Two equipment boxes hang one below the other on an outdoor robot, and a pair of these parts joins them and keeps them apart. On top, each part takes two M3 screws from the upper box, 42 mm to either side of its middle. On its outer side it takes two M4 screws from an angle bracket, 40 mm to either side of the middle and at half height. Its underside rests on the lower box's roof, which is 136 mm deep; the upper box is 156 mm deep. An aerial 14 mm high must lie in the gap. The lower box and its load weigh about 1.3 kg, shared by the pair. Some of the computer's heat should also leave through the part. With two in each robot, 20 are needed a year.

Screws arrive on two different faces, so a bar with slots all round saves every drilled and tapped hole. Stock 20 mm T-slot profile takes M3 and M4 nuts in the same 6 mm slots. The screws can shift along them, which absorbs errors in the boxes' drilling.

Its 20 mm height clears the 14 mm aerial. The load is only about 6.5 N a bar, so strength doesn't decide the section.

At 140 mm the bar covers the lower box's full depth and stays within the upper one's. The outermost screws still have 28 mm of slot beyond them. Aluminium 6063 conducts the heat and offers its slotted surface to the air. The piece is sawn, tumbled to take off sharp edges, and anodised.

The part in build123d (millimetres):

```python
"""Spacer bar, drawn standing on one end: its length runs along z from 0, so the middle that the screws are counted from lies at z = 70. Its four slotted sides are alike."""

from collections import namedtuple
from build123d import *

UP = (0, 0, 1)
RIGHT = (1, 0, 0)
CLEAR = {2.5: 2.7, 3: 3.4, 4: 4.5, 5: 5.5}
Profile = namedtuple("Profile", "size slot lip room straight deep core corner")
P20 = Profile(20, 6.2, 1.6, 11, 3.4, 6.1, 4.2, 1)
P15 = Profile(15, 3.4, 1.1, 5.7, 3.6, 4.7, 2.5, 1)
CORE_TAP = {5: 18, 3: 13}  # thread depth in the core
SPACER_L = 140


def facing(origin, way, along=None):
    """A location whose z points along way."""
    return Location(Plane(origin, x_dir=along or (RIGHT if abs(way[0]) < 0.5 else UP), z_dir=way))


def rounded_outline(points):
    """A sketch through corners given as x, y, radius."""
    with BuildSketch() as outline:
        Polygon(*[(x, y) for x, y, _ in points], align=None)
        for x, y, radius in points:
            if radius:
                fillet(outline.vertices().sort_by_distance((x, y, 0))[0], radius)
    return outline.sketch


def profile_corners(p):
    """The outline of a T-slot profile: x, y, radius."""
    h, floor = p.size / 2, p.room / 2 - (p.deep - p.straight)
    flank = [(h, p.slot / 2), (h - p.lip, p.slot / 2), (h - p.lip, p.room / 2), (h - p.straight, p.room / 2), (h - p.deep, floor)]
    side = [(x, -y, 0) for x, y in flank] + [(x, y, 0) for x, y in flank[::-1]] + [(h, h, p.corner)]
    return [(c * x - s * y, s * x + c * y, radius) for c, s in ((1, 0), (0, 1), (-1, 0), (0, -1)) for x, y, radius in side]


def profile_section(p):
    outline = rounded_outline(profile_corners(p))
    with BuildSketch() as section:
        add(outline)
        Circle(p.core / 2, mode=Mode.SUBTRACT)
    return section.sketch


Bar = namedtuple("Bar", "profile length holes taps")
SPACER_BAR = Bar(P20, SPACER_L, [], [])
bar = SPACER_BAR

p = bar.profile
thread = 3 if p is P15 else 5
with BuildPart() as part:
    extrude(profile_section(p), amount=bar.length, dir=UP)
    for z, side, screw, well in bar.holes:
        with Locations(facing(Vector(side) * p.size / 2 + Vector(0, 0, z), side)):
            Hole(CLEAR[screw] / 2, p.size)
            if well:
                Hole(well / 2, p.deep)
    for end in bar.taps:
        with Locations(facing((0, 0, bar.length * (end == UP)), end)):
            Hole(thread / 2, CORE_TAP[thread])

result = part.part
```
